Joins a robot's forearm tube to its first wrist housing. Heights run from their seam toward the tube.

- Housing: an 82 mm bore with its floor at −5 mm, in a collar of 89 mm outside diameter that ends at +3.5 mm. Eight radial holes for countersunk M3 screws at −0.5 mm, the first at 22.5°. A 3 mm dowel enters the floor at 37 mm radius, at 180°.
- A rubber ring over the collar seals against a flat shoulder at +5 mm, out to about 91 mm diameter.
- Tube: 86 mm outside, bored to 79 mm for 26 mm, its face at +18 mm. A 1.5 mm pin in that face, at 180°, clocks it.
- A 4.2 mm wire bundle runs through, clipped to the inner wall at +38 mm.
- Load: 50 N m of bending and 60 N m of twist. Splashes outside.
- 1,000 a year.

Two diameters have to meet over a short length, and a turned piece does that without a casting die, which 1,000 a year of one simple shape wouldn't repay. It is cut from thick 6061-T6 tube and anodised.

Toward the housing, an 81.96 mm spigot fills the bore and stands on its floor. Its wall is 10 mm, enough for radial M3 threads 6 mm deep and for the dowel's 5 mm seat. The twist loads each screw with 60 / 0.041 / 8 = 183 N.

A shoulder of 91.4 mm at +5 mm meets the rubber ring. From there the outside runs down to the tube's 86 mm through rounded corners.

Toward the tube, a 78.9 mm spigot, 25 mm long, leaves 0.05 mm all round for adhesive. The twist shears the bond with only 0.25 MPa. Half of the clocking pin's hole lies in this end. The 72.9 mm bore leaves room for the wires and their clip.

The part in build123d (millimetres):

```python
"""Wrist flare."""

from dataclasses import dataclass
from math import acos, pi, radians, sin, sqrt, tan
from build123d import *

WRIST_STEP = 119.85
WALL = 4
LEAD = 0.5  # lead-in chamfer
EDGE = 0.3
SLIP = 0.04  # play of a spigot, on its diameter
BOND = 0.1  # play of a bonded seat, on its diameter
DOWEL_GRIP = 0.02
PORT_STEP = 0.8  # a side port's radius is so much under its housing's
RING_WALL = 2
PITCH = {2: 0.4, 3: 0.5, 4: 0.7, 5: 0.8, 6: 1, 8: 1.25, 10: 1.5}
GEAR_RATIO, GEAR_EFFICIENCY = 101, 0.8
MOTOR_EMF = 30.5  # volts between phases at top speed, of the 34 that a 48 V bridge gives
GEAR_SCREWS = 12
END_TURN = 5
BEARING_W = 7
TUBE_SEAL_W = 5
BOARD_ANGLES = (60, 180, 300)
BRAKE_AT, WASHER_T, STAR_T = 10.5, 1, 2
DISC_AT = BRAKE_AT + 2 * WASHER_T + STAR_T
SPIGOT_R = 41
RADIAL_AT = -0.5
RADIAL_SCREWS = 8
RADIAL_THREAD = 6
DOWEL_R = 37
DOWEL_DEPTH = 5
RADIAL_ANGLES = [(k + 0.5) * 360 / RADIAL_SCREWS for k in range(RADIAL_SCREWS)]


@dataclass(frozen=True)
class Shaft:
    """The motor shaft's diameters, and what sits on its rear end"""
    name: str
    bore: float
    tube: float
    passage: float
    front: tuple  # bearing: name, bore, outside
    rear: tuple
    steady: tuple  # bearing between the encoder rings, with its width
    preload: int  # newtons, more than the gear's thrust
    seal: float
    tube_seal: float
    rotor: float
    brake: float
    groove: float
    clip_t: float
    cam_screw: tuple
    pin_r: float
    board_r: float
    board_screw_r: float
    output_poles: tuple  # reader, pole pairs of the master track, length of a pair
    motor_poles: tuple
    sockets: tuple  # on the board: power from the wire tube, all from the port, to the motor, data and earth from the wire tube

    cam_screw_r = property(lambda s: (s.bore + s.front[1]) / 4)
    output_track = property(lambda s: s.output_poles[1] * s.output_poles[2] / (2 * pi))
    motor_track = property(lambda s: s.motor_poles[1] * s.motor_poles[2] / (2 * pi))
    motor_ring_r = property(lambda s: round(s.motor_track + 1.5))
    board_flat = property(lambda s: s.board_r - 3.5)
    flats = property(lambda s: s.groove - 0.2)
    friction_d = property(lambda s: s.brake + 14)


SMALL = Shaft("Small", bore=15, tube=14, passage=12, front=("6805", 25, 37), rear=("6804", 20, 32), steady=("6706", 30, 37, 4), preload=120, seal=32, tube_seal=26,
              rotor=28, brake=18, groove=17, clip_t=1.2, cam_screw=(2, 8), pin_r=24, board_r=35.5, board_screw_r=30.5,
              output_poles=("iC-MU", 32, 2.56), motor_poles=("AS5304", 32, 4), sockets=((1, -28), (22.5, 13), (25.5, -9), (-8.5, -27)))


@dataclass(frozen=True)
class Joint:
    """One size of joint module. Its origin is where its axis meets the side port's; the cap lies toward +z, the port toward +x."""
    name: str
    radius: float
    out: float  # origin to the output's seam
    port: float  # origin to the port's seam
    band: float  # width of the flat ring
    blend: tuple  # of the port into the barrel: at the crotch, and more toward the flanks
    rim: tuple  # the cap's seat: height on the axis, slant
    cap: tuple  # top, crown, corner radius
    pillar_r: float  # of the cap's screws
    pillars: tuple  # angle of each, and the length of the pillar under it
    plate_angles: tuple
    gear_phase: float
    shaft: Shaft
    gear: int
    gear_face: float
    gear_d: float
    gear_pcd: float
    spline_d: float
    spline_pcd: float
    spline_w: float
    cross_w: float
    brim: float
    pitch_d: float
    screw: int
    gear_screw: int
    output_screw: int
    flange_t: float
    seal_w: float
    stator: tuple  # outside, bore, stack
    clamp: tuple  # radius of the V rim, radius of the screws, seat of their heads, their length
    disc: tuple  # the brake's spring: strip, height of its cone, fitted height
    grams: tuple  # stator, rotor, and the gear's five parts
    drive: tuple  # N m without end and at the controller's limit, degrees a second

    front = property(lambda j: j.band / 2 - j.out)
    cross_at = property(lambda j: j.gear_face + j.spline_w + 1)
    shoulder = property(lambda j: j.cross_at + j.cross_w + j.brim)
    floor = property(lambda j: j.cross_at + j.gear_screw)
    stack_at = property(lambda j: j.shoulder + BEARING_W + 1.5 + END_TURN)
    seat = property(lambda j: j.stack_at + j.stator[2] + END_TURN + 0.5)
    nose = property(lambda j: j.gear_face + TUBE_SEAL_W + 8)
    sleeve_r = property(lambda j: j.stator[0] / 2 + WALL)
    plate_screw_r = property(lambda j: j.stator[0] / 2 + 3.5)
    neck_r = property(lambda j: j.spline_d / 2 + 2.5)
    race_r = property(lambda j: (j.gear_pcd + j.spline_pcd) / 4)
    port_r = property(lambda j: j.radius - PORT_STEP)
    port_web = property(lambda j: 7 if j.clamp else 5)  # takes the arm's moment from the flange's neck to the wall
    port_bore = property(lambda j: j.neck_r - 6 if j.clamp else SPIGOT_R - 8)
    clamp_r = property(lambda j: j.radius - RING_WALL)
    gear_angles = property(lambda j: spaced(GEAR_SCREWS, j.gear_phase))
    pillar_angles = property(lambda j: [angle for angle, _ in j.pillars])
    clip_at = property(lambda j: DISC_AT + j.disc[2])
    motor_torque = property(lambda j: j.drive[0] / GEAR_RATIO / GEAR_EFFICIENCY)
    motor_amps = property(lambda j: round(j.motor_torque * radians(j.drive[2]) * GEAR_RATIO / sqrt(3) / MOTOR_EMF, 1))


WRIST = Joint("Wrist", radius=46.5, out=60, port=WRIST_STEP - 60, band=10, blend=(2, 12), rim=(31, 20), cap=(60.5, 3, 9), pillar_r=39.7,
              pillars=tuple(zip(BOARD_ANGLES, (45, 40, 45))), plate_angles=(30, 150, 270), gear_phase=15,
              shaft=SMALL, gear=17, gear_face=-52, gear_d=80, gear_pcd=74, spline_d=60, spline_pcd=54, spline_w=6.5, cross_w=16,
              brim=3, pitch_d=43.2, screw=3, gear_screw=25, output_screw=16, flange_t=4, seal_w=5, stator=(60, 38, 13), clamp=(),
              disc=(0.45, 0.75, 0.75), grams=(210, 45, 70, 50, 70, 230, 210), drive=(39, 54, 180))
FORE_TUBE = (86, 4)
TUBE_LAP, TUBE_SKIM = 25, 0.5  # the bonded seats are bored
TUBE_PIN, TUBE_PIN_LENGTH = 1.5, 6  # a spring pin clocks each end to its tube
WRIST_FLARE = (8, 15, 18)
ALONG_X = Rot(0, 90, 0)


def spaced(count, first=0):
    return [first + k * 360 / count for k in range(count)]


def on_circle(r, angles, z=0):
    return [Rot(0, 0, a) * Pos(r, 0, z) for a in angles]


def radial(r, angles, z):
    """Places on a barrel, with their z pointing outward."""
    return [place * ALONG_X for place in on_circle(r, angles, z)]


def eased(points):
    """A closed outline's corners as (start, middle of the arc or None, end). A third number rounds a corner, or chamfers it if negative."""
    out = []
    for before, corner, after in zip([points[-1], *points], points, [*points[1:], points[0]]):
        at, size = Vector(corner[:2]), corner[2] if len(corner) > 2 else 0
        u, v = (Vector(before[:2]) - at).normalized(), (Vector(after[:2]) - at).normalized()
        half = acos(min(1, max(-1, u.dot(v)))) / 2
        leg = size / tan(half) if size > 0 else -size
        middle = at + (u + v).normalized() * (size / sin(half) - size) if size > 0 else None
        out.append((at + u * leg, middle, at + v * leg))
    return out


def outline(points, plane=Plane.XZ):
    corners = eased(points)
    with BuildSketch(plane) as sketch:
        with BuildLine():
            for (start, middle, end), following in zip(corners, [*corners[1:], corners[0]]):
                if middle is not None:
                    ThreePointArc(start, middle, end)
                elif (end - start).length > 1e-6:
                    Line(start, end)
                if (following[0] - end).length > 1e-6:
                    Line(end, following[0])
        make_face()
    return sketch.sketch


def turned(profile):
    with BuildPart() as part:
        revolve(outline(profile), Axis.Z)
    return part.part


def at_each(tool, places):
    """A copy of a hole's shape at each place."""
    return [place * tool for place in places]


def blind_thread(d, depth):
    """A tapped hole down from z = 0, with the tap drill's run-out under it."""
    core, end = (d - PITCH[d]) / 2, depth + 2 * PITCH[d]
    return turned([(0, 0), (d / 2, 0), (d / 2, -depth), (core, -depth), (core, -end), (0, -end - core * tan(radians(20)))])


def pin_seat(d, depth):
    """A reamed hole up from z = 0, with the drill's run-out beyond it."""
    drilled = round(d) / 2 - 0.1
    return turned([(0, 0), (d / 2, 0), (d / 2, depth), (drilled, depth), (drilled, depth + 1), (0, depth + 1 + drilled * tan(radians(20)))])


def spigot_holes():
    """Radial threads and the dowel's seat in the spigot of a screwed connection."""
    return [*at_each(blind_thread(3, RADIAL_THREAD), radial(SPIGOT_R, RADIAL_ANGLES, RADIAL_AT)), Pos(-DOWEL_R, 0, -WRIST.band / 2) * pin_seat(3 - DOWEL_GRIP, DOWEL_DEPTH)]


def tube_lap(tube, start):
    """A tube end's shoulder and the spigot on which the tube is bonded."""
    outside, wall = tube
    spigot = outside / 2 - wall + TUBE_SKIM - BOND / 2
    return [(outside / 2, start), (spigot, start), (spigot, start + TUBE_LAP, -1), (spigot - 3, start + TUBE_LAP, -LEAD)]


def tube_pin(tube, z, angle=0):
    """The middle of a clocking pin, in the tube's end face."""
    return on_circle((tube[0] - tube[1] + TUBE_SKIM) / 2, [angle], z)[0]


def tube_pin_hole():
    r, depth = TUBE_PIN / 2, TUBE_PIN_LENGTH / 2 + 0.5
    return turned([(0, -depth - r * tan(radians(20))), (r, -depth), (r, depth), (0, depth + r * tan(radians(20)))])


def wrist_flare_profile():
    (cone, waist, start), spigot, half, bore = WRIST_FLARE, SPIGOT_R - SLIP / 2, WRIST.band / 2, SPIGOT_R - 10
    lap = tube_lap(FORE_TUBE, start)
    return [(bore, -half, -LEAD), (spigot, -half, -LEAD), (spigot, half), (WRIST.port_r, half, -EDGE), (WRIST.port_r, cone, 6), (FORE_TUBE[0] / 2, waist, 10), *lap, (lap[-1][0], waist), (bore, half)]


with BuildPart() as flare:
    revolve(outline(wrist_flare_profile()), Axis.Z)
    add(spigot_holes(), mode=Mode.SUBTRACT)
    add(tube_pin(FORE_TUBE, WRIST_FLARE[2], 180) * tube_pin_hole(), mode=Mode.SUBTRACT)

result = flare.part
```
